Six upright tubes carry the body frame of a snow-clearing robot, and each needs a foot by which it can be bolted to a 2 mm sheet roof and taken off again, 240 feet a year. The tube is 40 mm wide and 30 deep, is closed at its top and gets welded to the foot; from the tube's axis, the sheet's M6 bolt hole lies 34 mm away, square to the 40 mm side. Frame, panels and roof weigh 40 kg, and rough ground can pull 200 N upward on one foot.

A flat plate does this job: 42 by 66 mm, laser-cut from 3 mm S235 so that it welds to the tube. The bolt stands on one side only, 19 mm from the tube's face. That leaves 14 mm between the tube and a 10 mm screw head, for the weld and the key.

An upward pull of 200 N bends the plate at the tube's face with 3.8 N m. Over 42 mm of width and 3 mm of thickness that is 60 MPa, well within S235. The bolt hole is 6.6 mm, like the sheet's, so a foot can sit 0.6 mm out of place and still take its M6 bolt. That alone is too little: the feet stand some 900 mm apart, and welding easily moves such a frame by 1 mm or more. The six holes under them move as well, as they lie in two sheets that are welded to either side of the robot's tub. The foot's hole must therefore grow to 11 mm, with an 18 mm washer under the screw's head. A foot can then sit 2.8 mm out of place, and 10 mm stay free between washer and tube. An 8 mm hole under the middle of the tube lets hot gas out while the last seam is closed. The corners are rounded to 4 mm.

The part in CadQuery (millimetres):

```python
"""Post foot."""

import cadquery as cq

CLEAR = {4: 4.5, 5: 5.5, 6: 6.6, 8: 9, 10: 11, 12: 13.5, 14: 15.5}  # ISO 273 clearance holes
FOOT_T = 3
FOOT_REACH = 34

foot = (
    cq.Workplane("XY")
    .moveTo(0, (FOOT_REACH + 12 - 20) / 2)
    .rect(42, FOOT_REACH + 12 + 20)
    .extrude(FOOT_T)
    .edges("|Z")
    .fillet(4)
)
foot = foot.cut(cq.Workplane("XY").moveTo(0, FOOT_REACH).circle(CLEAR[6] / 2).extrude(FOOT_T))
foot = foot.cut(cq.Workplane("XY").circle(4).extrude(FOOT_T))  # vent of the post

result = foot
```
